A mower's cutter moves up and down through the floor of its hull, and a rubber bellows closes the gap. This part clamps the bellows' upper lip to the floor from inside, tight against hose jets.

Centre: the cutter's axis. Sizes in mm.

- Rubber lip: 92 outside, 72 inside, 1.5 thick, lying on a flat floor. A raised bead in the floor, 85 across, bites into it.
- Four screw posts, 7 across, at radius 56 and 45° to the axes. Their tops are level with the rubber's upper face. Screws: 2.9 thread-forming.
- The cutter's housing, 68.4 across, slides through the middle.
- Rod supports begin 57 from the centre. Above the rubber there are 6.5 for clamp and screw heads.
- The air inside can be damp. The edge must not cut the rubber.

We build 100,000 mowers a year, with one of these in each.

The clamp has to stay flat between four screws and press evenly on the bead. Its sides narrow to 8 mm on the 79 mm between screws. Reckoned at that width throughout, and 1.5 mm thick, a steady push from the rubber of about 1 N per mm of bead would bow them by 0.2 mm if the screws hold their ends rigid and by 1.2 mm if the ends can tilt. The push fades as they bow, but the bead is only 0.35 mm high, so midway between screws most of its bite could be lost. The blank is therefore 3 mm thick, which is eight times as stiff and bows by 0.15 mm at most, so that at least 0.2 mm of the bite is left; with screw heads of 2.4 mm it takes 5.4 of the 6.5 mm above the rubber.

A flat blank of stainless 304 needs no coating, and one press stroke cuts the outline, bore and holes. At 3 mm the holes are hardly wider than the metal is thick, so their punches must be guided. Tumbling then takes off the burr that could cut the rubber.

The outline is a 90 mm square with 4 mm corners. Its corners reach out to the screws, which stand outside the round rubber lip, while its sides end about level with the lip's edge and stay well clear of the rod supports.

The bore is 74 mm. That leaves 2.8 mm round the cutter's housing and still covers the 85 mm bead on all sides. The holes are 3.2 mm, with 3.8 mm of metal to the nearest edge. The ring lands on the post tops, so the posts limit the squeeze and the bead does the sealing.

CAD program (build123d, mm):

```python
"""Bellows ring."""

import functools
import math
from build123d import *

SMALL_CLEAR = 3.2
RING_T = 3  # at 1.5 the sides could bow and lose most of the bead's bite between the screws
RING_SCREW_R = 56


def box(x0, x1, y0, y1, radius=0):
    return [(x0, y0, radius), (x1, y0, radius), (x1, y1, radius), (x0, y1, radius)]


def polar(radius, count, start=0):
    return [(radius * math.cos(a), radius * math.sin(a)) for a in (math.radians(start + 360 * k / count) for k in range(count))]


def outline(corners, z=0, grow=0):
    """A wire of lines and arcs at height z (a number, or a function of x and y), set out by grow."""
    points = [Vector(x, y) for x, y, _ in corners]
    way = math.copysign(1, sum(a.cross(b).Z for a, b in zip(points, points[1:] + points[:1])))
    turns = []
    for k, (point, corner) in enumerate(zip(points, corners)):
        a, b = (point - points[k - 1]).normalized(), (points[(k + 1) % len(points)] - point).normalized()
        angle = math.atan2(a.cross(b).Z, a.dot(b))
        out = Vector(a.Y + b.Y, -a.X - b.X).normalized() * way
        point, convex = point + out * (grow / math.cos(angle / 2)), math.copysign(1, angle * way)
        radius = max(corner[2] + grow * convex, 0.3) if corner[2] else 0
        run = radius * math.tan(abs(angle) / 2)
        spots = [point - a * run, point - out * (convex * radius * (1 / math.cos(angle / 2) - 1)), point + b * run] if radius else [point]
        turns.append([Vector(p.X, p.Y, z(p.X, p.Y) if callable(z) else z) for p in spots])
    edges = []
    for turn, following in zip(turns, turns[1:] + turns[:1]):
        edges += [Edge.make_three_point_arc(*turn)] if len(turn) == 3 else []
        a, b = turn[-1], following[0]
        middle = (a + b) / 2
        edges.append(Edge.make_bezier(a, (middle.X, middle.Y, 2 * z(middle.X, middle.Y) - middle.Z), b) if callable(z) else Edge.make_line(a, b))
    return Wire(edges)


RING_SCREWS = polar(RING_SCREW_R, 4, 45)
RING_PLAN, RING_BORE = box(-45, 45, -45, 45, 4), 74


@functools.cache
def make_bellows_ring():
    with BuildPart() as ring:
        with BuildSketch():
            add(Face(outline(RING_PLAN)))
            Circle(RING_BORE / 2, mode=Mode.SUBTRACT)
            with Locations(*RING_SCREWS):
                Circle(SMALL_CLEAR / 2, mode=Mode.SUBTRACT)
        extrude(amount=RING_T)
    return ring.part


result = make_bellows_ring()
```
